The belt drive of our balancing machine is a 65 kg unit that is unbolted and pushed along the bed by hand. Its motor hangs out to the left and behind the bed, and puts the centre of mass 10 mm beyond the foot's left edge and, with the belt arm raised, about 180 mm behind the bed's centre line. Unbolted, it would fall over. We need a support that travels with it, 100 a year.

Take the foot's left edge and the level of the bed's ways as zero. The foot is 86 mm wide, reaches 250 mm behind the bed's centre line and bridges a trough 15 mm deep with a machined floor. In its underside are two M8 holes, 20 mm deep, 32 and 72 mm from its left edge and 150 mm behind the centre line. The trough's rear wall is 165 mm behind the bed's centre line, along which a chain runs. To the left, a pedestal slides on the same ways; its rear sole begins 152 mm behind the centre line, and it must be able to pass over the support.

Count on a push of 200 N to the left, 300 mm above the ways, on an oily bed.

The only free place for a support is the trough, so this is a flat bar under the foot that reaches 170 mm to the left. It is sawn from 25 x 15 mm bright C45, with shallow reliefs milled on both faces. It lies 2.5 mm from the trough's rear wall, as near to the motor as it can.

Only the last 50 mm stand on the trough's floor; the rest is relieved by 1 mm, so the support acts far out. About the toe's end the weight holds 638 × 0.16 ≈ 102 N m, against 200 × 0.315 = 63 N m from the push. But the centre of mass also lies behind the toe, so the unit would sooner tip over the line from the toe's rear corner to the foot's. This line is 191 mm long and passes 58 mm from the centre of mass. About it the weight holds 638 × 0.058 ≈ 37 N m, against 200 × 87.5 / 191 × 0.315 ≈ 29 N m from the push. The unit stands, with about a quarter in hand.

Beyond the foot the top is also 1 mm lower, and the pedestal's sole passes over it. That leaves 13 mm of thickness at the foot's edge. Push and overhang bend it there with 200 × 0.3 + 6.4 ≈ 66 N m, or 66,400 / 704 mm³ ≈ 94 MPa, which C45 takes easily.

Two M8 screws hold it from below, with their heads sunk clear of the floor.

The model, in OpenSCAD:

```openscad
// Outrigger. The motor brings the unit's centre of mass 10 beyond the foot. This bar reaches under it, and under the left pedestal, with its toe on the trough's floor.
// x = 0 is the foot's left edge and z = 0 the ways; y = 0 is the bar's own middle, 150 behind the bed's centre line

$fn = 96;

TROUGH_D = 15;
DRIVE_FOOT_W = 86;
OUTRIGGER_W = 25;
OUTRIGGER_REACH = 170;
OUTRIGGER_TOE = 50;
OUTRIGGER_RELIEF = 1;
OUTRIGGER_SCREWS = [32, 72];
eps = 0.01;

// Side view, x along the bar and y up
module profile() {
    polygon([
        [-OUTRIGGER_REACH, -TROUGH_D],
        [OUTRIGGER_TOE - OUTRIGGER_REACH, -TROUGH_D],
        [OUTRIGGER_TOE - OUTRIGGER_REACH, OUTRIGGER_RELIEF - TROUGH_D],
        [DRIVE_FOOT_W, OUTRIGGER_RELIEF - TROUGH_D],
        [DRIVE_FOOT_W, 0],
        [0, 0],
        [0, -OUTRIGGER_RELIEF],
        [-OUTRIGGER_REACH, -OUTRIGGER_RELIEF]
    ]);
}

// Screw hole with its head's counterbore from below
module screw_hole() {
    cylinder(d = 9, h = TROUGH_D + eps);
    cylinder(d = 15, h = 10);
}

difference() {
    rotate([90, 0, 0])
        linear_extrude(OUTRIGGER_W, center = true)
            profile();
    for (u = OUTRIGGER_SCREWS)
        translate([u, 0, -TROUGH_D])
            screw_hole();
}
```
